Please design the cover that closes the electronics end of a robot joint. Heights run along the joint's axis from its output face.

- The housing ends in a round rim, 116 mm outside, cut at 15°, and 2.2 mm wide at the cable port, growing to 3 mm on the far side. Its plane crosses the axis at 114 mm and rises toward the cable port.
- A foam gasket, 2 mm thick when free, lies on the rim and should be squeezed to 1.3 mm.
- Four standoffs with M3 threads end at 132.5 mm. They stand on a 99 mm circle, at 45°, 135°, 225° and 315° from the port.
- Wires loop up to 132 mm, within 48 mm of the axis.

People work beside the arm and will knock against it. The joint must meet IP54, and the cover comes off for service. We need 12,000 a year, in a colour that won't chip.

At 12,000 a year a mould pays, and PP coloured right through has no paint to chip. The cover is a shallow dome with a 2.5 mm wall. Its flanks lean 3.5° so that it leaves the mould, and a 7 mm radius rounds the crown where people touch it.

The open edge follows the 15° rim. A lip stands 1.5 mm proud of the housing, and its skirt reaches 0.6 mm past the rim with 0.3 mm of play. That keeps the gasket from creeping outward. The gasket's room is 1.3 mm high once the cover rests on its standoffs, so the standoffs and not the fitter's hand set the squeeze.

Over each standoff the dome is notched down to a 2.5 mm floor with a 3.4 mm hole. The screw heads lie below the crown, and the notches open outward. Inside, the roof lies at about 136 mm over the wires.

CAD program (CadQuery, mm):

```python
"""Large cap."""

import math
import cadquery as cq

CLEARANCE = {2.5: 2.9, 3: 3.4, 4: 4.5, 5: 5.5, 6: 6.6}
CAP_TAPER, LIP, LIP_H, SKIRT, SKIRT_PLAY, NOTCH_R = 3.5, 1.5, 3.5, 0.6, 0.3, 3.6  # the lip's skirt overlaps the housing and keeps the gasket in
GASKET_T = 2
GASKET_SQUEEZE = 0.7
POST_H = 8
COOLING_T = 2
PAD_T = 0.5
BOARD_T = 1.6
PLATE_T = 0.8
BOARD_STANDOFF = 6
PLATE_STANDOFF = 6

barrel_r = 58
rim, slant = 114, 15  # slanted opening, on the axis
top, crown, dome, cap_wall = 140, 7, 1.5, 2.5  # cap
post_r, post_angles = 49.5, (45, 135, 225, 315)  # cap screws and all that stands under them
hub_z = 10
gear_length = 34
stack, winding = 23, 5.5  # motor
carrier_t, rear_wall = 2, 3
cap_standoff = 21


def tan(degrees):
    return math.tan(math.radians(degrees))


# Heights that the parts stack up to
seat = hub_z + gear_length  # the gear's brim lies here
stack_z = seat + carrier_t + 1 + winding
stack_top = stack_z + stack
deck = stack_top + winding + 1 + rear_wall  # back of the rear wall
cooling_z = deck + POST_H
board_z = cooling_z + COOLING_T + PAD_T
reader_z = board_z + BOARD_T + BOARD_STANDOFF
plate_z = reader_z + BOARD_T + PLATE_STANDOFF
cap_seat = plate_z + PLATE_T + cap_standoff
dome_x = barrel_r * tan(CAP_TAPER) * tan(slant)


def below_rim(lift=0):
    """All that lies under the slanted rim plane, lifted along its normal."""
    c, s = math.cos(math.radians(slant)), math.sin(math.radians(slant))
    plane = cq.Plane(origin=(0, 0, rim), xDir=(c, 0, s), normal=(-s, 0, c))
    size = 4 * barrel_r
    return cq.Workplane(plane).workplane(offset=lift).rect(size, size).extrude(-size)


def cap_dome(wall):
    """A tapered dome, set off toward the port so that it meets the slanted rim all round."""
    r, peak, low = barrel_r - wall, top - wall, rim - barrel_r / 2
    edge = (r - (peak - dome - rim) * tan(CAP_TAPER), peak - dome)
    ball_r = (edge[0] ** 2 + dome**2) / (2 * dome)
    ball_z = peak - ball_r

    # The crown's arc touches the flank and the ball
    bend = crown - wall
    c, s = math.cos(math.radians(CAP_TAPER)), math.sin(math.radians(CAP_TAPER))
    across = edge[0] * c + (edge[1] - ball_z) * s - bend
    along = math.sqrt((ball_r - bend) ** 2 - across**2)
    x, z = across * c - along * s, across * s + along * c  # the arc's centre, from the ball's
    k = ball_r / (ball_r - bend)

    return (
        cq.Workplane("XZ")
        .moveTo(0, low)
        .lineTo(r + (rim - low) * tan(CAP_TAPER), low)
        .lineTo(x + bend * c, ball_z + z + bend * s)
        .tangentArcPoint((x * k, ball_z + z * k), relative=False)
        .tangentArcPoint((0, peak), relative=False)
        .close()
        .revolve(360, (0, 0), (0, 1))
        .translate((dome_x, 0, 0))
    )


def cap_notch(r):
    return (
        cq.Workplane("XY")
        .center(8, 0)
        .slot2D(16 + 2 * r, 2 * r)
        .extrude(12, taper=-6)
        .faces("<Z")
        .edges()
        .fillet(r - 3)
    )


def cut_notches(body, r, z):
    notch = cap_notch(r).translate((post_r, 0, z))
    for angle in post_angles:
        body = body.cut(notch.rotate((0, 0, 0), (0, 0, 1), angle))
    return body


def cap_outside():
    cone = cq.Solid.makeCone(
        barrel_r + LIP + barrel_r * tan(1),
        barrel_r + LIP - barrel_r * tan(1),
        2 * barrel_r,
        pnt=cq.Vector(0, 0, rim - barrel_r),
    )
    lip = (
        cq.Workplane(obj=cone)
        .intersect(below_rim(LIP_H))
        .faces(">Z")
        .edges()
        .fillet(LIP - 0.4)
    )
    return cut_notches(lip.union(cap_dome(0)), NOTCH_R, cap_seat + cap_wall)


def cap_inside():
    return cut_notches(cap_dome(cap_wall), NOTCH_R + cap_wall, cap_seat)


def gasket_room():
    room = cq.Workplane("XY").circle(barrel_r + SKIRT_PLAY).extrude(top)
    return room.intersect(below_rim(GASKET_T - GASKET_SQUEEZE))


screw_holes = (
    cq.Workplane("XY", origin=(0, 0, cap_seat))
    .polarArray(post_r, post_angles[0], 360, len(post_angles))
    .circle(CLEARANCE[3] / 2)
    .extrude(cap_wall)
)

result = (
    cap_outside()
    .cut(below_rim(-SKIRT))
    .cut(gasket_room())
    .cut(cap_inside())
    .cut(screw_holes)
)
```
